We need the bottom board of a dressing-table jewellery box, which joins two sides and a back, carries the lower drawer (1.3 kg full, often taken right out and put back) and has a front flap hinged along its front edge. Measured from mid-width (x), back from the sides' covered front edges (y) and up from the table (z), the sides' inner faces are at x ±153.5, covered as far back as y 10.5 by 0.5 mm of turned-in leather, with 3 mm deep grooves that start at y 10.5 with 1.5 mm corner radii, and the back's inner face is at y 186.5 with a 3 mm groove; all these grooves reach up to z 8.7. The drawer's face stands at y 11 and its underside runs at z 9 on 0.5 mm of lining, which continues forward onto the open flap with its underside at z 7; leather 0.5 mm thick covers the front edge back from y 0, and foot coverings fill the lowest 2.5 mm.

The drawer's lining puts the top at z 8.5 and the foot coverings put the underside at 2.5, so the board is 6 mm thick. I use MDF, which is flat, takes glue and routs cleanly.

It measures 313 x 189 mm, so that 3 mm at each side and at the back enters the grooves, with 0.2 mm above for glue. The side grooves start behind the front edge and have rounded ends. I therefore cut the front corners back to y 12.5, which clears the radius and leaves the nose 306 mm wide.

The lining comes in from the flap 1.5 mm lower than it lies under the drawer. The nose is routed down by that much as far as y 11, and a ramp then climbs to full height over 6 mm, at 14 degrees. With a square step there, a drawer being put back would butt against it.

The part in FreeCAD (millimetres):

```python
"""Base. x and y are as in the brief; z = 0 is the board's underside, 2.5 mm above the table."""

import FreeCAD as App
import Part
from FreeCAD import Vector

SKIN = 0.5
FELT = 2
WALL = 6
TURN = 10
HOUSING = 3
CUTTER_R, RUNOUT, OPEN = 1.5, 2, 3  # a groove's corners; how far it runs past its board, and out past an edge
WIDTH = 320
DEPTH = 193
SETBACK = 11
RAMP = 6  # leads the lower drawer up from the base's nose
OUTER = WIDTH / 2 - SKIN
INNER = OUTER - WALL
CLEAR, TONGUE = INNER - SKIN, INNER + HOUSING
REAR = DEPTH - SKIN
FOOT = FELT + SKIN
BACK_Y = REAR - WALL
BASE_TOP = FOOT + WALL
RAIL_Y = SKIN + TURN
FLAP_T = WALL + 2 * SKIN
NOSE_DROP = BASE_TOP - FLAP_T

# The board's side profile, with the lowered nose and the ramp
profile = [
    (SKIN, 0),
    (BACK_Y + HOUSING, 0),
    (BACK_Y + HOUSING, WALL),
    (SETBACK + RAMP, WALL),
    (SETBACK, WALL - NOSE_DROP),
    (SKIN, WALL - NOSE_DROP),
]
points = [Vector(-TONGUE, y, z) for y, z in profile]
base = Part.Face(Part.makePolygon(points + points[:1])).extrude(Vector(2 * TONGUE, 0, 0))

# Notches through the front corners
notch = Part.makeBox(TONGUE + OPEN - CLEAR, RAIL_Y + RUNOUT + OPEN, WALL, Vector(CLEAR, -OPEN, 0))
upright = [e for e in notch.Edges if e.BoundBox.ZLength > WALL / 2]
notch = notch.makeFillet(CUTTER_R, upright)

result = base.cut(notch).cut(notch.mirror(Vector(0, 0, 0), Vector(1, 0, 0)))
Part.show(result)
```
